Each scrubbing roller of a pool cleaner needs a core. Four soft rubber rings, bored 39 mm, are stretched over it side by side and must not creep round. A flanged PVC plug goes into each end. The plugs are 36.3 mm in diameter and reach 8 mm in from their flanges, and the flanges' inner faces stand 113.5 mm apart. One plug is driven by a shaft and the other runs in a bearing, so both must sit true to the outside of the core.

The roller turns at 73 rpm, flooded with pool water inside and out. If the brushes jam, the drive can put 2 N m through the core before its current limit acts. We need 40,000 cores a year, two per cleaner.

A moulded tube of this length would need draft, and the rings want a straight outside. Extruded PVC pipe is straight, cheap, unharmed by pool water, and cements to PVC plugs. So the core is sawn from pipe, 40 mm outside with a 2 mm wall, and faced to 113.5 mm. The 40 mm outside stretches the rings by 1 mm, for grip.

Pipe is true only on its outside. Both ends are therefore bored to 36.4 mm, 9 mm deep, while the tube is held by its outside. That centres the plugs and leaves 0.1 mm on the diameter for cement. A short cone leads from each seat to the raw bore.

The joint is lightly loaded. Over π x 36.4 x 8 = 915 mm² at a radius of 18.2 mm, 2 N m gives 0.12 MPa of shear. That needs no pins or keys.

CAD program (CadQuery, mm):

```python
"""Roller tube. ."""

from math import radians, tan
import cadquery as cq

TUBE_D = 40
TUBE_WALL = 2
TUBE_BORE, TUBE_SEAT = 36.4, 9  # the pipe's ends are bored for the adapters
ROLLER_Y0 = 13.9
ROLLER_Y1 = 132.4
ADAPTER_T = 2.5
TUBE_L = ROLLER_Y1 - ROLLER_Y0 - 2 * ADAPTER_T

outer_r = TUBE_D / 2
inner_r = outer_r - TUBE_WALL
seat_r = TUBE_BORE / 2
cone_end = TUBE_SEAT + (seat_r - inner_r) / tan(radians(15))  # each seat runs out in a 15 degree cone

tube = (
    cq.Workplane("XZ")
    .polyline([
        (outer_r, 0),
        (outer_r, TUBE_L),
        (seat_r, TUBE_L),
        (seat_r, TUBE_L - TUBE_SEAT),
        (inner_r, TUBE_L - cone_end),
        (inner_r, cone_end),
        (seat_r, TUBE_SEAT),
        (seat_r, 0),
    ])
    .close()
    .revolve(360, (0, 0, 0), (0, 1, 0))
)

result = tube
```
